The cable bay in a robot's turret has a service window on top. Cover the window, and screen the bay's rear and left sides from splashes to at least 110 mm below the top face.

Origin: window centre, x rearward, y to the right. The window is 90 × 50. Round it runs a pocket, 102 × 62 and 2 deep, with a 3 mm foam gasket. Six M4 threads lie at x −47, 0, 47 and y ±38.

The rear side is at x 66, the left at y −44; both are rough castings. A cast block juts from the left side as far back as x −22. Another begins at y 17.5 and stands beyond the rear side. From 45 mm below the top face the turret's round drum juts from the left side as far back as x −12, and from 118 mm down its lip reaches x −1. A cable frame on top ends at x −71.

The turret swings at 190°/s. The cover comes off for service. IP54; 400 a year.

One folded sheet can seal the top and screen both sides. I use 1.5 mm S235, laser-cut, bent and powder-coated.

The top bears metal to metal on the machined face, so the 3 mm foam in its 2 mm pocket is always squeezed by a third, however hard the six screws are tightened. The top ends 12 mm short of the cable frame.

Two flanges hang 116 mm below the top face. They stand 2 mm off the cast sides, so that rough metal can't hold the cover up. The left flange begins at x −5, behind the jutting block and the drum, and ends above the drum's lip. That misses the brief: above the drum, 17 mm of solid cast wall stays bare between block and flange, and beside the drum 7 mm. The flange must begin at x −20 down to 43 mm below the top face, just above the drum, and at x −10 from there down. The rear one stops at y 15.5, before the other block.

Bends have a 1.5 mm inside radius. Below the bend, a small wing extends the left flange and narrows the open corner from 2.1 to 1.5 mm without welding. The screw holes are 4.5 mm.

The part in build123d (millimetres):

```python
"""Turret cover. The origin is on the turret's axis at floor level: the window's centre lies at x 151, y -17.5, and the top face at z 288."""

import math
from dataclasses import dataclass
from build123d import *

STOCK = 3
COARSE = {3: 0.5, 4: 0.7, 5: 0.8, 6: 1, 8: 1.25, 10: 1.5, 12: 1.75, 16: 2}
CLEAR = {3: 3.4, 4: 4.5, 5: 5.5, 6: 6.6, 8: 9, 10: 11, 12: 13.5}
POINT = math.tan(math.radians(20))  # of a 140 degree drill, times its radius
LARGEST_DRILL = 25  # the hole for a larger tap is milled, with a flat floor
WAYS = {"+X": (1, 0, 0), "-X": (-1, 0, 0), "+Y": (0, 1, 0), "-Y": (0, -1, 0), "+Z": (0, 0, 1), "-Z": (0, 0, -1)}


def polar(r, angle, about=(0, 0)):
    return about[0] + r * math.cos(math.radians(angle)), about[1] + r * math.sin(math.radians(angle))


def grid_of(w, h, about=(0, 0), turn=0):
    return [polar(b * h / 2, turn + 90, polar(a * w / 2, turn, about)) for a, b in ((1, 1), (-1, 1), (-1, -1), (1, -1))]


def belt(wheels, less=0):
    """The outline of a belt laid anticlockwise round wheels (x, y, r); a negative r presses it in. less: so much smaller all round."""
    wheels = [(Vector(x, y), r - less) for x, y, r in wheels]
    runs = []
    for (a, ra), (b, rb) in zip(wheels, wheels[1:] + wheels[:1]):
        way = (b - a).normalized().rotate(Axis.Z, math.degrees(math.asin((ra - rb) / (b - a).length)))
        out = Vector(way.Y, -way.X)
        runs.append((a + out * ra, b + out * rb, way))
    edges = []
    for (_, end, way), (start, far, _) in zip(runs[-1:] + runs[:-1], runs):
        if (end - start).length > 1e-6:
            edges.append(Edge.make_tangent_arc(end, way, start))
        edges.append(Edge.make_line(start, far))
    return Face(Wire(edges))


def outline(*corners):
    """A polygon of corners (x, y) or (x, y, radius)."""
    points = [Vector(*c[:2]) for c in corners]
    if sum(a.cross(b).Z for a, b in zip(points, points[1:] + points[:1])) < 0:
        points, corners = points[::-1], corners[::-1]
    wheels = []
    for before, p, after, c in zip(points[-1:] + points[:-1], points, points[1:] + points[:1], corners):
        a, b, r = (before - p).normalized(), (after - p).normalized(), c[2] if len(c) > 2 else 0
        centre = p + (a + b).normalized() * (r / math.sin(math.radians(a.get_angle(b)) / 2)) if r else p
        wheels.append((centre.X, centre.Y, math.copysign(r, b.cross(a).Z)))
    return belt(wheels)


def panel(w, h, r, at=(0, 0), turn=0):
    return outline(*[(*p, r) for p in grid_of(w, h, at, turn)])


@dataclass(frozen=True)
class Cut:
    """Like features, machined from one way into the face that lies at level on that axis; spots are given on the other two axes.
    kind: drill, tap, ream, sink (countersink), spot (flat-bottomed), seat (bored), groove, ring (a round face) or flat (a face or pocket)."""

    kind: str
    way: str
    level: float
    spots: list
    d: float = 0
    depth: float = 0
    pitch: float = 0  # of a fine thread
    through: float = 0  # depth of the drill, where a tapped or reamed hole runs on
    lead: float = 0  # lead-in chamfer
    inner: float = 0  # ring: left standing inside this diameter; groove: its width
    size: tuple = ()  # flat: length, width, corner radius
    turn: float = 0
    above: float = STOCK + 1  # metal over the level that the tool clears
    seats: tuple = ()  # of slanted holes, in place of way, level and spots: each comes in against its seat's z

    def point(self, u, v, level):
        return Vector({"X": (level, u, v), "Y": (u, level, v), "Z": (u, v, level)}[self.way[1]])

    def places(self, lift=0):
        if self.seats:
            return [seat * Pos(0, 0, lift) for seat in self.seats]
        way = Vector(WAYS[self.way])
        return [Plane(self.point(*s, self.level) + way * lift, self.point(*polar(1, self.turn), 0), way).location for s in self.spots]

    @property
    def step(self):
        return self.pitch or COARSE[self.d]

    @property
    def pilot(self):
        """Diameter and depth of the drill that goes before a tap or reamer."""
        if self.kind == "tap":
            return round(self.d - self.step + 0.01, 1), self.through or self.depth + 3 * self.step
        return self.d - 0.2, self.through or self.depth + 1

    def cutter(self):
        r, z, c = self.d / 2, -self.depth, self.lead
        if self.kind == "flat":
            return Solid.extrude(Pos(0, 0, z) * panel(*self.size), (0, 0, self.depth + self.above))
        mouth = [(0, self.above), (r + c, self.above)] + ([(r + c, 0), (r, -c)] if c else [])
        if self.kind in ("tap", "ream"):
            core, deep = self.pilot[0] / 2, -self.pilot[1]
            profile = mouth + [(r, z), (core, z), (core, deep), (0, deep - core * POINT * (2 * core <= LARGEST_DRILL))]
        elif self.kind == "drill":
            profile = mouth + [(r, z), (0, z - r * POINT)]
        elif self.kind == "sink":
            profile = mouth + [(r, z), (0, z - r)]
        elif self.kind == "groove":
            profile = [(0, z), (r, z), (r, z + self.inner), (0, z + self.inner)]
        elif self.kind == "ring":
            profile = [(self.inner / 2, self.above), (r, self.above), (r, 0), (self.inner / 2, 0)]
        else:
            profile = mouth + [(r, z), (0, z)]
        return Solid.revolve(Plane.XZ * outline(*profile), 360, Axis.Z)


def machine(cuts):
    add([place * cutter for cut in cuts.values() for cutter in [cut.cutter()] for place in cut.places()], mode=Mode.SUBTRACT)


PLATE_SCREW = 4
BAY_Y = (-61.5, 26.5)
BAY_END = 217
BAY_TOP = 288
BAY_HATCH = (151, sum(BAY_Y) / 2)
COVER_SCREWS = [(BAY_HATCH[0] + x, BAY_HATCH[1] + y) for x in (-47, 0, 47) for y in (-38, 38)]
BEND_R = 1.5
CAST_GAP = 2  # between the cover and the cast faces beside it
COVER_T, COVER_FRONT, COVER_STEP, COVER_LOW = 1.5, 92, 146, 172
COVER_TOP, COVER_END, COVER_Y = BAY_TOP + COVER_T, BAY_END + CAST_GAP + COVER_T, (BAY_Y[0] - CAST_GAP - COVER_T, BAY_Y[1] + 1)


def winged(first, last, top, low):
    """A flange whose ends reach past its bend to close the corners."""
    wing, under = BEND_R - 0.3, top - BEND_R - COVER_T - 1.5
    return [(first, under), (first - wing, under), (first - wing, low), (last + wing, low), (last + wing, under), (last, under)]


TURRET_COVER = ((COVER_FRONT, COVER_END, *COVER_Y, COVER_TOP),
                {"-Y": [(COVER_STEP, COVER_LOW), *winged(COVER_STEP, COVER_END - COVER_T - BEND_R, COVER_TOP, COVER_LOW)[3:]],
                 "+X": [(COVER_Y[0] + COVER_T + BEND_R, COVER_LOW), (-CAST_GAP, COVER_LOW)]})
TURRET_COVER_CUTS = {"screws": Cut("spot", "+Z", COVER_TOP, COVER_SCREWS, CLEAR[PLATE_SCREW], 2)}


def lid(top, flanges, cuts):
    sides, z, out = dict(zip(("-X", "+X", "-Y", "+Y"), top)), top[4], BEND_R + COVER_T
    x0, x1, y0, y1 = (at - WAYS[way][way[1] == "Y"] * out * (way in flanges) for way, at in sides.items())
    with BuildPart() as sheet:
        with Locations((x0, y0, z - COVER_T)):
            Box(x1 - x0, y1 - y0, COVER_T, align=Align.MIN)
        for way, corners in flanges.items():
            way_out, first, last = Vector(WAYS[way]), corners[0][0], corners[-1][0]
            point = lambda u, v: Vector(sides[way], u, v) if way[1] == "X" else Vector(u, sides[way], v)
            extrude(Face(Wire.make_polygon([point(first, z - out), *[point(*c) for c in corners], point(last, z - out)])), COVER_T, dir=-way_out)
            along = (point(last, 0) - point(first, 0)).normalized()
            edge = Face(Wire.make_polygon([point(u, z - out) - way_out * t for u, t in ((first, 0), (last, 0), (last, COVER_T), (first, COVER_T))]))
            revolve(edge, Axis(point(first, z - out) - way_out * out, along * math.copysign(1, along.cross(way_out).Z)), 90)
        machine(cuts)
    return sheet.part


result = lid(*TURRET_COVER, TURRET_COVER_CUTS)
```
